This end shield bolts a servo motor to a machine and holds its front bearing, passing on 720 N radially, 150 N axially and 23 Nm at up to 118 °C, with coolant outside; 3,000 are needed a year. From the mounting face backwards, the machine has a 95 mm pilot bore for a 3 mm high j6 pilot and M8 bolts on a 130 mm circle; a 25 x 40 x 7 seal lies at 3 to 10 mm; a 115 mm square housing starts at 10 mm, with a 106 H7 register 6 mm deep and M5 threads at ±51.2 across and ±33 up; and a 47 x 12 bearing lies at 12 to 24 mm. Behind the bearing come a 70 mm clamp ring with M4 holes on a 59 mm circle at 55, 170, 260 and 325 degrees, and at 29.5 mm a 92 mm brake of 11.5 Nm with three M4 screws on an 82 mm circle from 0 degrees.

One piece has to centre pilot, seal, bearing and housing, and carry bosses at two depths. That suits a die casting in A380, with 0.5 mm left on the faces that are turned.

The spigot is 106 h7, drawn at 105.98 mm, and 5.5 mm long, so it stays clear of the bottom of the 6 mm register and the flange faces meet. Its groove leaves 1.15 mm for an O-ring of 1.5 mm cord.

At 118 °C the aluminium outgrows the bearing by about 0.05 mm, so the bore alone can't hold the ring. The boss ends at 23.8 mm, and the bearing stands 0.2 mm proud for the clamp ring to press. The ring's four M4 holes come out in the front recess, outside the seal, so its screws go in with threadlocker, which also keeps the coolant out.

The front is recessed to a 4.5 mm floor with eight ribs, and the rim is cored from behind, which keeps the walls even. Three posts reach back to the brake. The M5 heads are countersunk, so none stands out of the mounting face.

The part in CadQuery (millimetres):

```python
"""Front flange. Die-cast end shield; z = 0 is the mounting face."""

from math import cos, radians, sin, tan
import cadquery as cq

FRAME = 115
STOCK = 0.5  # on the machined faces of the castings
DRAFT = 1
LEAD_IN = 0.5
TAP_DRILL = {2.5: 2.05, 3: 2.5, 4: 3.3, 5: 4.2, 6: 5}
CLEARANCE = {2.5: 2.9, 3: 3.4, 4: 4.5, 5: 5.5}
PITCH = {2.5: 0.45, 3: 0.5, 4: 0.7, 5: 0.8, 6: 1}
SPIGOT_D, SPIGOT_L, SPIGOT_BORE = 105.98, 5.5, 98.5  # h7 in H7: the spigots of the end shields centre the rotor
O_GROOVE_D, O_GROOVE_W, O_GROOVE_AT = 103.7, 2.15, 1.2
FLANGE_T, FLANGE_R = 10, 17
PILOT_D, PILOT_H = 95, 3
BOLT_CIRCLE, BOLT_HOLE = 130, 9
RECESS_D, RECESS_X = 85.5, -6
HUB_D, HUB_X = 48, -3
RIBS, RIB_W, RIB_X = 8, 3, -4
TIE_Y, TIE_Z = 51.2, 33  # the M5 screws of both end shields
TIE_SINK = 10.2
TIES = [(y * TIE_Y, z * TIE_Z) for y, z in ((1, 1), (-1, 1), (-1, -1), (1, -1))]
KEEPER_CIRCLE, KEEPER_ANGLES = 59, (55, 170, 260, 325)
SEAL_D, SEAL_W = 40, 7
LIP_D, LIP_RELIEF_D, LIP_RELIEF = 37, 42, 0.6  # between seal and bearing
FRONT_BEARING = (25, 47, 12)  # 6005
FRONT_BEARING_X = -12
BOSS_X = FRONT_BEARING_X - FRONT_BEARING[2]
KEEPER_NIP = 0.2  # the outer ring stands so far out of its boss, and the narrowest ring of ISO 492 still 0.08
BOSS_D, SCREW_BOSS_D = 55, 8.5
KEEPER_D = 70
CORING_BORE, CORING_X = 90.5, -4.5  # the rim is cored out from inside
CORNER_POCKETS = ([(9, 55.6, 0.8), (9, 53.6, 0.8), (19, 51), (28, 46.8), (37, 40), (43.8, 32.6, 1.1), (46.6, 35.4, 1.1), (38, 44), (38, 55.6, 1.5)],
                  [(55.6, 9, 0.8), (55.6, 28, 1.2), (46.8, 28, 1.2), (51, 19), (53.6, 9, 0.8)])  # and from behind, beside the holes
BRAKE_CIRCLE = 82
BRAKE_X = -29.5
BRAKE_SCREWS, POST_THREAD = 3, 10


def polar(r, angle):
    return (r * cos(radians(angle)), r * sin(radians(angle)))


def outline(points):
    """A sketch through corners (u, v) or (u, v, radius)."""
    sketch = cq.Sketch().polygon([p[:2] for p in (*points, points[0])])
    for u, v, radius in [p for p in points if len(p) > 2]:
        sketch = sketch.vertices(cq.selectors.NearestToPointSelector((u, v, 0))).fillet(radius).reset()
    return sketch


def turned(points):
    """A turned shape through corners (radius, z)."""
    return cq.Workplane("XZ").placeSketch(outline(points)).revolve(360, (0, 0, 0), (0, 1, 0))


def cones(points, z, bottom, top, height):
    """Upright cones that stand on z, with their radii at the bottom and the top."""
    cone = cq.Solid.makeCone(bottom, top, height)
    return cq.Workplane("XY", origin=(0, 0, z)).pushPoints(points).eachpoint(lambda loc: cone.moved(loc), True)


def drill_depth(size, thread):
    return thread + 2 * PITCH[size]


def tapped(size, thread):
    """A tapped blind hole that runs from z = 0 to +z."""
    core, drilled = TAP_DRILL[size] / 2, drill_depth(size, thread)
    return turned([(0, 0), (size / 2, 0), (size / 2, thread), (core, thread), (core, drilled), (0, drilled + core / tan(radians(70)))])


def spigot_outline(face, way, length, d=SPIGOT_D):
    """Corners of a spigot with its O-ring groove, from its root at z = face to its tip."""
    r, g = d / 2, O_GROOVE_D / 2
    return [(x, face + way * z) for x, z in ((r, 0), (r, O_GROOVE_AT), (g, O_GROOVE_AT), (g, O_GROOVE_AT + O_GROOVE_W), (r, O_GROOVE_AT + O_GROOVE_W), (r, length - LEAD_IN), (r - LEAD_IN, length))]


KEEPER_HOLES = [polar(KEEPER_CIRCLE / 2, a) for a in KEEPER_ANGLES]
BRAKE_HOLES = [polar(BRAKE_CIRCLE / 2, 360 / BRAKE_SCREWS * k) for k in range(BRAKE_SCREWS)]
BOLT_HOLES = [polar(BOLT_CIRCLE / 2, 45 + 90 * k) for k in range(4)]
FLANGE_PARTING = -FLANGE_T - STOCK
FLANGE_BORE = FRONT_BEARING[1] + 0.01  # H7
SEAL_SEAT_X, BOSS_FACE = HUB_X - SEAL_W, BOSS_X + KEEPER_NIP


def flange_casting():
    back, spigot_end, boss_end = FLANGE_PARTING, -FLANGE_T - SPIGOT_L - STOCK, BOSS_X - STOCK
    casting = (
        cq.Workplane("XY", origin=(0, 0, back))
        .placeSketch(cq.Sketch().rect(FRAME, FRAME).vertices().fillet(FLANGE_R).reset())
        .extrude(STOCK - back, taper=DRAFT)
        .union(turned([(0, 0), (PILOT_D / 2 + 0.7, 0), (PILOT_D / 2 + STOCK, PILOT_H + STOCK), (0, PILOT_H + STOCK)]))
        .union(turned([(SPIGOT_BORE / 2 - 2, back + 1), (SPIGOT_BORE / 2 - 2, spigot_end), (SPIGOT_D / 2 + STOCK, spigot_end), (SPIGOT_D / 2 + 0.75, back + 1)]))
        .cut(turned([(CORING_BORE / 2 - 0.6, spigot_end), (CORING_BORE / 2, CORING_X, 1), (SPIGOT_BORE / 2 - 0.6, CORING_X, 1), (SPIGOT_BORE / 2, spigot_end)]))
    )
    for pocket in CORNER_POCKETS:
        casting = casting.cut(
            cq.Workplane("XY", origin=(0, 0, back))
            .placeSketch(outline(pocket))
            .extrude(CORING_X - back, taper=2)
            .mirror("XZ", union=True)
            .mirror("YZ", union=True)
        )
    casting = casting.union(turned([(0, back + 1), (0, boss_end), (BOSS_D / 2, boss_end), (BOSS_D / 2 + 0.6, back, 1.5), (BOSS_D / 2 + 3, back), (BOSS_D / 2 + 3, back + 1)]))
    # bosses for the keeper, posts for the brake and the webs that tie them
    for holes, end in ((KEEPER_HOLES, boss_end), (BRAKE_HOLES, BRAKE_X - STOCK)):
        height = CORING_X + 0.2 - end
        casting = casting.union(cones(holes, end, SCREW_BOSS_D / 2, SCREW_BOSS_D / 2 + height * tan(radians(1.5)), height))
    casting = casting.union(
        cq.Workplane("XY", origin=(0, 0, CORING_X + 0.2))
        .polarArray((BOSS_D + SPIGOT_BORE) / 4, 0, 360, 2 * BRAKE_SCREWS)
        .rect((SPIGOT_BORE - BOSS_D) / 2 + 3, RIB_W + 1)
        .extrude(-10, taper=3)
    )
    # the recess with its hub, and the cored bores
    casting = casting.cut(turned([
        (0, PILOT_H + 1), (RECESS_D / 2 + 0.1, PILOT_H + 1), (RECESS_D / 2 - 0.9, RECESS_X, 3), (HUB_D / 2 + 0.4, RECESS_X, 1), (HUB_D / 2, HUB_X, 0.6),
        (SEAL_D / 2 - STOCK, HUB_X), (SEAL_D / 2 - 0.85, SEAL_SEAT_X + STOCK), (LIP_D / 2 - STOCK, SEAL_SEAT_X + STOCK), (LIP_D / 2 - 0.6, back),
        (LIP_D / 2 - STOCK, FRONT_BEARING_X - STOCK), (FLANGE_BORE / 2 - 1, FRONT_BEARING_X - STOCK), (FLANGE_BORE / 2 - 0.4, boss_end), (0, boss_end),
    ]))
    rib = (
        cq.Workplane("YZ")
        .workplane(offset=HUB_D / 2 - 1)
        .placeSketch(outline([(-RIB_W / 2 - 0.3, RECESS_X - 0.5), (RIB_W / 2 + 0.3, RECESS_X - 0.5), (RIB_W / 2 - 0.1, RIB_X, 0.9), (-RIB_W / 2 + 0.1, RIB_X, 0.9)]))
        .extrude((RECESS_D - HUB_D) / 2 + 1.5)
    )
    for k in range(RIBS):
        casting = casting.union(rib.rotate((0, 0, 0), (0, 0, 1), k * 360 / RIBS))
    for holes, size in ((BOLT_HOLES, BOLT_HOLE), (TIES, CLEARANCE[5])):
        casting = casting.cut(cones(holes, back, size / 2 - 0.8, size / 2 - 0.25, STOCK - back))
    return casting.val()


tip = -FLANGE_T - SPIGOT_L
flange = (
    cq.Workplane(obj=flange_casting())
    .cut(turned([(RECESS_D / 2 - 1, PILOT_H), (PILOT_D / 2 - LEAD_IN, PILOT_H), (PILOT_D / 2, PILOT_H - LEAD_IN), (PILOT_D / 2, 0), (FRAME, 0), (FRAME, 5), (RECESS_D / 2 - 1, 5)]))
    .cut(turned([
        (FRAME, -FLANGE_T), *spigot_outline(-FLANGE_T, -1, SPIGOT_L), (SPIGOT_BORE / 2 - 1, tip), (SPIGOT_BORE / 2 - 1, BRAKE_X), (KEEPER_D / 2, BRAKE_X), (KEEPER_D / 2, BOSS_FACE),
        (FLANGE_BORE / 2 + LEAD_IN, BOSS_FACE), (FLANGE_BORE / 2, BOSS_FACE + LEAD_IN), (FLANGE_BORE / 2, FRONT_BEARING_X), (LIP_RELIEF_D / 2, FRONT_BEARING_X),
        (LIP_RELIEF_D / 2, FRONT_BEARING_X + LIP_RELIEF), (LIP_D / 2, FRONT_BEARING_X + LIP_RELIEF), (LIP_D / 2, SEAL_SEAT_X), (SEAL_D / 2, SEAL_SEAT_X),
        (SEAL_D / 2, HUB_X - 0.8), (SEAL_D / 2 + 0.3, HUB_X), (0, HUB_X), (0, BRAKE_X - 2), (FRAME, BRAKE_X - 2),
    ]))
    .pushPoints(BOLT_HOLES)
    .hole(BOLT_HOLE)
    .pushPoints(TIES)
    .cskHole(CLEARANCE[5], TIE_SINK, 90)
    # the keeper's holes are drilled through into the recess, and tapped from inside
    .pushPoints(KEEPER_HOLES)
    .hole(TAP_DRILL[4])
    .cut(cq.Workplane("XY", origin=(0, 0, BOSS_X)).pushPoints(KEEPER_HOLES).circle(2).extrude(POST_THREAD))
)
for p in BRAKE_HOLES:
    flange = flange.cut(tapped(4, POST_THREAD).translate((*p, BRAKE_X)))

result = flange
```
